- Pivot for a swinging flap with five plastic feelers; 8° of swing at each worn brush.
- Datum: mid-length.
- Supports: two sheet-steel ears, inner faces 70 mm apart, 1.52 mm thick, with 3.3 mm holes.
- Feelers: bores 3.4 mm, 4.5 mm long, at 0, ±14 and ±28 mm.
- The flap, 69.2 mm wide, has only 0.8 mm of side play. Securing the shaft must not draw the ears together.
- Load: 10 N across the shaft, at any feeler.
- Must come out sideways, with hand tools, to change a feeler.
- Overall width with its fastenings: 95 mm at most.
- Runs dry in carbon dust, indoors.
- 300 a year.

Drawn 3.2 mm rod in stainless 303 fits the ears and bores as it comes, so turning is limited to the ends. Taking the 10 N at mid-span, the moment is 10 x 71.5 / 4 = 179 N mm and the stress 56 MPa, which is low for this steel.

The main question is how to hold it without squeezing the ears. The shank is 73.44 mm long between shoulders, 0.4 mm more than the ears measure outside. Self-locking M3 nuts tighten against those shoulders, and the shaft floats. The step is only 0.1 mm high, so a nut's countersink may creep over it by about a tenth; the 0.2 mm at each ear allows for that.

Each end has 5 mm for the thread, with an undercut 0.8 mm wide so that the nut can run up to the shoulder. Chamfered tips help the shaft find its way through the bores. Overall it is 83.4 mm long.

The model, in CadQuery:

```python
"""Shaft."""

import cadquery as cq

FEELERS, PITCH = 5, 14
SHEET = 1.52
INNER_W = FEELERS * PITCH
SHAFT_D, SHAFT_CHAMFER = 3.2, 0.35
SHANK_L = INNER_W + 2 * SHEET + 0.4  # between the shoulders
THREAD_D = 3
THREAD_L = 5
UNDERCUT_D, UNDERCUT_W = 2.3, 0.8

half = (
    cq.Workplane("XY")
    .circle(SHAFT_D / 2)
    .extrude(SHANK_L / 2)
    .faces(">Z")
    .workplane()
    .circle(UNDERCUT_D / 2)
    .extrude(UNDERCUT_W)
    .faces(">Z")
    .workplane()
    .circle(THREAD_D / 2)
    .extrude(THREAD_L - UNDERCUT_W)
    .edges(">Z")
    .chamfer(SHAFT_CHAMFER)
)
shaft = half.union(half.mirror("XY"), clean=False)

result = shaft
```
